One end of a moulded hose drum runs on a fixed brass shaft. A bearing piece is needed between them. Datum: the face of the shaft's flange, which also limits the drum's end play.

- Shaft neck: 28 mm across, 10.8 mm long from the flange. A gas swivel begins at 11 mm and must not be touched.
- Drum hub: a thin PP tube, 36 mm inside and 40.8 mm outside, ending 2.8 mm from the flange. An 18 mm wide slot runs in from its end, so on its own it can spread or close.
- Load: up to 400 N across the axis when the hose is tugged.
- Speed: about one turn a second, in short runs.
- No grease, because oxygen fittings are close by.
- The piece is fitted on the shaft before the drum. 4,000 a year.

Running dry on brass points to acetal, and the ring moulds without slides.

The bore is 28.2 mm, which gives 0.1 mm of play a side. Over the 10 mm length, 400 N makes 400 / (28 × 10) = 1.4 MPa, little for acetal at this speed.

The slotted hub is the weak neighbour. The bush therefore has a ring groove that takes the hub's end, with a 3.7 mm wall inside and a 2.4 mm wall outside. Clearances are 0.2 and 0.25 mm, so the hub can neither close nor spread by more than that. The inner wall stands 1 mm higher than the outer one, and both have a sloped lead-in, because the hub is pushed on blind.

The floor under the groove is 2.6 mm thick and runs against the flange with 0.2 mm of end play. At the other end 0.8 mm is left before the gas swivel.

The model, in OpenSCAD:

```openscad
// Drum bush. z = 0 is its thrust face. The slotted end of the drum's hub sits in its groove, and can neither spread nor close.

$fn = 96;

NECK_D = 28;
SOCKET_R = 18;
SOCKET_WALL = 2.4;
BUSH_T = 2.6;
BUSH_L = 10;
BUSH_PLAY = 0.2;

bore = (NECK_D + BUSH_PLAY) / 2;
inner = SOCKET_R - 0.2;
outer = SOCKET_R + SOCKET_WALL + 0.25;

rotate_extrude()
    polygon([
        [bore, 0],
        [outer + 2.4, 0],
        [outer + 2.3, BUSH_L - 1],
        [outer + 1, BUSH_L - 1],
        [outer + 0.06, BUSH_L - 3],
        [outer, BUSH_T],
        [inner, BUSH_T],
        [inner - 0.06, BUSH_L - 2],
        [inner - 1, BUSH_L],
        [bore + 0.1, BUSH_L]
    ]);
```
